Where a reclined rear pillar meets the roof rail of a small manned aircraft, the corner has to be stiffened against the pull of the rear rotor.

- Take the corner point, on the pillar's front face under the rail, as datum.
- From there the rail's flat underside runs forward, and the pillar's front face runs down and forward. The angle between them is 55.6°.
- The rail is 60 mm wide and the pillar 30 mm; both are welded tube.
- At full thrust the rotor bends this corner shut with 332 N m. Assume the part takes all of it.
- The pilot's shoulders are near, so the corner should stay open to view and air.
- One on each side, 40 a year.

A flat plate in the plane of both edges needs no fold, and turned over it fits the other side. It runs 385 mm along the rail and 345 mm down the pillar, in 2 mm 5052 sheet cut by laser.

Three slots, 33 mm wide, open it up and leave strips of 27 to 31 mm that run from rail to pillar. The outer strip is the longest and would buckle first. It lies about 0.28 m from the corner, so if it took the 332 N m alone it would see 1.2 kN of push, or 20 MPa over 29 × 2 mm. It is held only at its welds, about 300 mm apart, and with fixed ends would buckle near 10 MPa, so it can't do that alone. But the strips' lengths grow with their distance from the corner, so all three shorten alike and take the same stress: 332 N m / (2 mm × (29 × 158 + 28 × 219 + 30 × 281) mm²) = 8.7 MPa. The solid corner takes some of that too. The margin is thin, so I would not make the slots wider. Toward the front the plate narrows through a 60 mm radius to an 8 mm edge, so that its stiffness fades out along the rail.

The model, in CadQuery:

```python
"""Rear gusset."""

import math
import cadquery as cq

ARM = 60
SHEET = 2
REAR_CORNER = (130, 1090)
RAIL_X = 309
RECLINE = 35
SLOT = 27


def sin(angle):
    return math.sin(math.radians(angle))


def cos(angle):
    return math.cos(math.radians(angle))


# The gusset lies flat with x along the rear rail and y toward the rear pillar.
REAR_RAIL = cq.Vector(RAIL_X - REAR_CORNER[0], ARM / 2 - REAR_CORNER[1], 0)
REAR_PILLAR = cq.Vector(0, -sin(RECLINE), -cos(RECLINE))


def rear_gusset_flat():
    angle = REAR_RAIL.getAngle(REAR_PILLAR)
    foot_x, foot_y = 345 * math.cos(angle), 345 * math.sin(angle)
    flat = (
        cq.Workplane("XY")
        .polyline([(0.4, 0), (385, 0), (385, 8), (312, 24), (foot_x + 8, foot_y - 5), (foot_x + 0.4, foot_y)])
        .close()
        .extrude(SHEET)
        .edges("|Z")
        .edges(cq.selectors.NearestToPointSelector((312, 24, SHEET / 2)))
        .fillet(60)
    )
    for top, end in ((124, (102, 84)), (192, (143, 142)), (258, (185, 200))):
        dx, dy = end[0] - top, end[1] - 34
        slot = (
            cq.Workplane("XY")
            .center((top + end[0]) / 2, (34 + end[1]) / 2)
            .slot2D(math.hypot(dx, dy) + SLOT + 6, SLOT + 6, math.degrees(math.atan2(dy, dx)))
            .extrude(SHEET)
        )
        flat = flat.cut(slot)
    return flat


result = rear_gusset_flat()
```
